Background: a hand-driven wooden rotor runs in two ball bearings. This housing holds the one that fixes the rotor lengthwise.
- Bearing: self-aligning, 22 mm outside, 7 wide, inner ring 12.5 mm across. The axle is already fixed in the rotor: this housing goes over it first, then the bearing is pressed on the axle and must slide into the housing by hand.
- A 9.5 mm axle passes out on the rotor side. The rotor's end face is 18 mm from the bearing.
- The open side stands against a 3.04 mm steel sheet with a 22.3 mm hole and two 3.4 mm holes, 15.5 mm either side of the axis.
- A fitting beyond the sheet has a 21.96 mm spigot that reaches 2.8 mm past the sheet and must be centred by this part. Its 3 mm flange takes two M3 x 12 screws.
- A wave washer, 1.2 mm high at work, sits between spigot and bearing and pushes with about 30 N.
- Radial load about 21 N, 130 turns a minute, indoors.
- One is required.

The stack inside sets the depth: 7 mm of bearing, 1.2 of wave washer and 2.8 of spigot make 11 mm. A 2 mm lip behind the bearing brings the length to 13 mm.

The part is turned from free-cutting bar. Seat and lip face are bored in one setting, so the bearing stands square. The seat is 22 mm, an easy fit on the outer ring, because the washer holds the ring and the bearing must go in by hand. The lip's 18 mm bore leaves a 2 mm shoulder under the outer ring and clears the inner ring by 2.75 mm all round. The bearing can't pass the lip, so the housing must be on the axle before the bearing is pressed on. Its 13 mm length finds room in the 18 mm between rotor and bearing.

Two M3 threads run right through at 15.5 mm radius. That leaves 3 mm of steel between thread and seat, and 5 mm outside in the 44 mm diameter. The screws pass 6 mm of flange and sheet and hold in the next 6 mm. The mouth has a 0.4 mm lead-in for the bearing. The outer edge at the lip is chamfered 1.5 mm. Finish: blackened.

The model, in CadQuery:

```python
"""Bearing housing."""

import cadquery as cq

BEARING_D = 22
BEARING_LIP = 18
HOUSING_D, HOUSING_L, HOUSING_LIP_T, HOUSING_CHAMFER = 44, 13, 2, 1.5
NOSE_SCREW_D = 3
NOSE_SCREW_R = 15.5
LEAD = 0.4


def bearing_cup(length, seat_d, mouth_chamfer):
    """The half section of a seat for a 108 bearing, its lip on z = 0."""
    r, seat, lip = HOUSING_D / 2, seat_d / 2, BEARING_LIP / 2
    return [(lip, 0), (r - HOUSING_CHAMFER, 0), (r, HOUSING_CHAMFER), (r, length - mouth_chamfer), (r - mouth_chamfer, length),
            (seat + LEAD, length), (seat, length - LEAD), (seat, HOUSING_LIP_T), (lip, HOUSING_LIP_T)]


housing = (
    cq.Workplane("XZ")
    .polyline(bearing_cup(HOUSING_L, BEARING_D, LEAD))
    .close()
    .revolve(360, (0, 0, 0), (0, 1, 0))
    .faces(">Z")
    .workplane(origin=(0, 0, HOUSING_L))
    .pushPoints([(side * NOSE_SCREW_R, 0) for side in (1, -1)])
    .hole(NOSE_SCREW_D)
)

result = housing
```
